This is the body of the docking arm's turning head, one a year. Datum: the top of the head bearing's inner ring (180 bore), which it clamps.

- Shaft below, 0.8 lower: 160 bore; twelve M5 threads and four unevenly spaced 6 mm dowels on a 170 circle.
- Fixed collar around it: 198 bore, top at z = 25.
- Latch drive inside: 152 across, up to z = 30; four M4 screws on 126.
- Latch guide from above: 64 body, 96 flange 6 thick, flush at z = 42; six M5 on 80.
- Face ring on z = 42: 208 across; M6 on 154, M4 on 188.
- Three petals at 120°, seated at z = 35 from 86 out; each has two 6 mm dowels and three M4.
- Three M16 x 1 contact switches on 154; each has a 10 mm plug below, which needs room down to z = 9 to come off.
- Fixed stops at radius 112, z = 26 to 35, 131° to either side of one petal's middle with the head at zero; it turns 120° each way.

Loads: 1,400 N m about the axis, and 20 kN lifting the guide.

Most surfaces are round, so the body is turned from a ring of grade 2 titanium. The lug, petal seats and holes are milled.

A 196 mm skirt passes the collar with 1 mm to spare and presses on the bearing's inner ring. Because the shaft lies 0.8 lower, the twelve M5 screws clamp the bearing and not the shaft. A 159.85 mm spigot centres the body. The four dowels take 1,400 / (4 x 0.085) = 4.1 kN each, or 69 MPa on 10 mm of hole, and their uneven spacing lets the head go on one way only.

Above the collar the body widens to 210 mm. A 12 mm roof closes the drive's room. The guide's flange is sunk 6 mm into it, and the 6 mm below hold its screws, at 3.3 kN each.

One lug, 16° wide and 9 high, reaches out to 118 mm and meets both stops. At 12.5 kN its root sees about 70 MPa in bending. The petals sit on flats milled 7 mm below the top.

The model, in build123d:

```python
"""Head body. The brief's z = 0 lies at z = 158 here (BEARINGS_TOP)."""

from math import cos, hypot, radians, sin, tan
from build123d import *

PITCH = {3: 0.5, 4: 0.7, 5: 0.8, 6: 1, 8: 1.25, 10: 1.5, 12: 1.75}  # ISO 261 coarse
CLEAR = {3: 3.4, 4: 4.5, 5: 5.5, 6: 6.6, 8: 9}  # ISO 273 medium
COUNTERBORE = {3: 6.5, 4: 7.5, 5: 9.5, 6: 11, 8: 14}
LEAD_IN = 0.5
WIDE_SLIP = 0.15  # off a pilot of more than 150
PRESS = 0.02
MAIN_BEARING, MAIN_BEARING_Z = (180, 225, 22), 114  # 71836
HEAD_R, HEAD_SKIRT_R, HEAD_LOW, HEAD_TOP, LUG_R, LUG_HALF = 105, 98, 184, 200, 118, 8
HEAD_CEILING = 188
HEAD_ROOM_R = 76
SHAFT_BORE_R = 80
SHAFT_BOLT_R = 85
FACE_INNER_R = 77
FACE_OUTER_R = 94
PLUNGER_AT, PLUNGER_D = (-23, 97, 217), 16
PETAL_X = 86
PETAL_Z = 193
GUIDE_R = 32
GUIDE_FLANGE_R = 48
GUIDE_FLANGE_Z = 194


def polar(r, angle):
    return r * cos(radians(angle)), r * sin(radians(angle))


def ring(r, count, start=0):
    return [polar(r, start + 360 * k / count) for k in range(count)]


def both(points):
    """The points and their mirror images across the x axis."""
    return [(x, side * y) for x, y in points for side in (1, -1)]


def level(z, points):
    """Places on a face at height z that looks up."""
    return [Pos(x, y, z) for x, y in points]


def under(z, points):
    """Places on a face at height z that looks down."""
    return [Pos(x, y, z) * Rot(180, 0, 0) for x, y in points]


SHAFT_SCREWS = ring(SHAFT_BOLT_R, 12, 22.5)
SHAFT_DOWELS = [polar(SHAFT_BOLT_R, a) for a in (7.5, 67.5, 187.5, 277.5)]  # unevenly spaced, so that the head goes on one way only
FACE_SCREWS = ring(FACE_INNER_R, 3, 40) + ring(FACE_INNER_R, 3, 60)
RIM_HOLES = ring(FACE_OUTER_R, 24)
PETALS, PETAL_DOWELS = [Rot(0, 0, a) for a in (0, 120, 240)], both([polar(94.5, 7.5)])  # the dowels lie under the face ring
PLUNGERS = [polar(FACE_INNER_R, a) for a in PLUNGER_AT]
GUIDE_SCREWS = ring(40, 6)
LATCH_POSTS = ring(63, 4, 20)
DOWN = (Align.CENTER, Align.CENTER, Align.MAX)


def outline(points, plane=Plane.XY, radius=0):
    """A polygon; a point's third number rounds that corner, and radius the others."""
    corners = [p[:2] for p in points]
    if sum(a[0] * b[1] - a[1] * b[0] for a, b in zip(corners, corners[1:] + corners[:1])) < 0:
        corners.reverse()
    with BuildSketch(plane) as sketch:
        Polygon(*corners, align=None)
        for x, y, r in ((*p, radius)[:3] for p in points):
            if r:
                fillet(sketch.vertices().sort_by_distance((x, y, 0))[0], r)
    return sketch.sketch


def broken(points):
    """The corners of a turned section (r, z); a point's third number chamfers that corner."""
    corners = []
    for before, (r, z, *size), after in zip(points[-1:] + points[:-1], points, points[1:] + points[:1]):
        for other in (before, after) if size else ():
            share = size[0] / hypot(other[0] - r, other[1] - z)
            corners.append((r + (other[0] - r) * share, z + (other[1] - z) * share))
        if not size:
            corners.append((r, z))
    return corners


def section(points):
    return outline(broken(points), Plane.XZ)


def tube(inner, outer, low, high, lead=0):
    """The section of a plain ring between two radii."""
    return section([(r, z, lead) if lead and r else (r, z) for r, z in ((inner, low), (outer, low), (outer, high), (inner, high))])


def holes(places, diameter, depth):
    with Locations(*places):
        Cylinder(diameter / 2, depth, align=DOWN, mode=Mode.SUBTRACT)


def tapped(places, size, depth):
    """Blind tapped holes: the thread, and the tap drill beyond it."""
    holes(places, size, depth)
    holes(places, size - PITCH[size], depth + 2 * PITCH[size])


def counterbored(places, size, depth, sunk):
    holes(places, CLEAR[size], depth)
    holes(places, COUNTERBORE[size], sunk)


BEARINGS_TOP = MAIN_BEARING_Z + 2 * MAIN_BEARING[2]
SHAFT_SCREW_Z = 187
PETAL_DOWEL_Z = 185.5

spigot, low, room, depth = SHAFT_BORE_R - WIDE_SLIP / 2, BEARINGS_TOP - 5, (PLUNGER_D - 1) / 2, 35
with BuildPart() as head:
    revolve(section([(HEAD_ROOM_R, low), (spigot, low, LEAD_IN), (spigot, BEARINGS_TOP), (HEAD_SKIRT_R, BEARINGS_TOP, LEAD_IN), (HEAD_SKIRT_R, HEAD_LOW), (HEAD_R, HEAD_LOW), (HEAD_R, HEAD_TOP),
                     (GUIDE_FLANGE_R + 0.5, HEAD_TOP), (GUIDE_FLANGE_R + 0.5, GUIDE_FLANGE_Z), (GUIDE_R, GUIDE_FLANGE_Z, LEAD_IN), (GUIDE_R, HEAD_CEILING), (HEAD_ROOM_R, HEAD_CEILING)]), Axis.Z)
    revolve(tube(HEAD_R - 1, LUG_R, HEAD_LOW, PETAL_Z).rotate(Axis.Z, -LUG_HALF), Axis.Z, 2 * LUG_HALF)  # meets the fixed stops
    with PolarLocations(PETAL_X, 3), Locations((0, 0, PETAL_Z)):
        Box(HEAD_R, 2 * HEAD_R, HEAD_R, align=(Align.MIN, Align.CENTER, Align.MIN), mode=Mode.SUBTRACT)
    counterbored(level(HEAD_TOP, SHAFT_SCREWS), 5, HEAD_TOP - BEARINGS_TOP, HEAD_TOP - SHAFT_SCREW_Z)
    tapped(level(HEAD_TOP, FACE_SCREWS), 6, 9)
    tapped(level(HEAD_TOP, RIM_HOLES), 4, 16)
    holes([petal * p for petal in PETALS for p in level(PETAL_Z, PETAL_DOWELS)], 6 - PRESS, PETAL_Z - PETAL_DOWEL_Z)
    holes(under(BEARINGS_TOP, SHAFT_DOWELS), 6 - PRESS, 10)
    holes(level(HEAD_TOP, PLUNGERS), PLUNGER_D, 11)  # M16 x 1, with room for the plug under it
    holes(level(HEAD_TOP, PLUNGERS), 2 * room, depth)
    with Locations(*level(HEAD_TOP - depth, PLUNGERS)):
        Cone(0, room, room * tan(radians(20)), align=DOWN, mode=Mode.SUBTRACT)  # the drill's point
    holes(level(HEAD_TOP, LATCH_POSTS), 4, HEAD_TOP - HEAD_CEILING)
    holes(level(GUIDE_FLANGE_Z, GUIDE_SCREWS), 5, GUIDE_FLANGE_Z - HEAD_CEILING)

result = head.part
```
